One leg of a drone's landing gear is needed, leaning 22° from the vertical. Distances run along it from its lower end, which stands on a shoulder in a fitting of 25.1 mm bore, 39.5 mm deep. A 5 mm sleeve crosses it at 27.5 mm, in the plane of the lean. A 25 mm clamp holds it sideways at 399 mm, and its top meets a shoulder at 665.6 mm in a socket of 25.1 mm bore, 35 mm deep. In a hard landing the ground pushes up with 255 N at a point 15.5 mm beyond the lower end. Crews replace it in the field, in any weather. Yearly need: 800.

The fittings call for a 25 mm round, and mass calls for a hollow one. Roll-wrapped carbon-epoxy tube, listed as phenolic laminate, is sawn to 665.6 mm, so that it meets both shoulders and passes the landing push end to end.

The push has 255 × sin 22° = 96 N across the leg. Its largest moment is at the clamp, 414 mm from the ground's push: 40 N m. With a 1 mm wall the section modulus is 435 mm³, which gives 91 MPa, against 600 MPa for the tube.

One 5.1 mm hole runs through both walls at 27.5 mm, with 0.1 mm of play round the sleeve. It is drilled in a jig. It cuts the walls where bending is highest round the section, but so near the foot the moment is only 4 N m. No other features are needed, as clamp and socket grip the plain outside.

The model, in CadQuery:

```python
"""Strut."""

import math
import cadquery as cq

PLATE_T = 2
TUBE_PLAY = 0.1  # tubes keep their stock size, and their seats are bored so much over
ARM_Z = 698
BODY_GAP = 58
DECK_Z = ARM_Z - BODY_GAP / 2
BELLY_Z = DECK_Z - PLATE_T
LEG_D = 25
LEG_WALL = 1
LEG_LEAN = 22
FOAM_D = 58
SOCKET_SEAT = 7
TEE_SEAT = 15.5
TEE_BOLT = 43
CRUSH_D = 5
SKID_Z = FOAM_D / 2
COS = math.cos(math.radians(LEG_LEAN))
LEG_L = (BELLY_Z - SKID_Z) / COS
STRUT_L = LEG_L - SOCKET_SEAT - TEE_SEAT


def tube(d, wall, length):
    return cq.Workplane("XY").circle(d / 2).circle(d / 2 - wall).extrude(length)


bolt_hole = (
    cq.Workplane("XZ", origin=(0, 0, TEE_BOLT - TEE_SEAT))
    .circle((CRUSH_D + TUBE_PLAY) / 2)
    .extrude(LEG_D, both=True)
)
strut = tube(LEG_D, LEG_WALL, STRUT_L).cut(bolt_hole)

result = strut
```
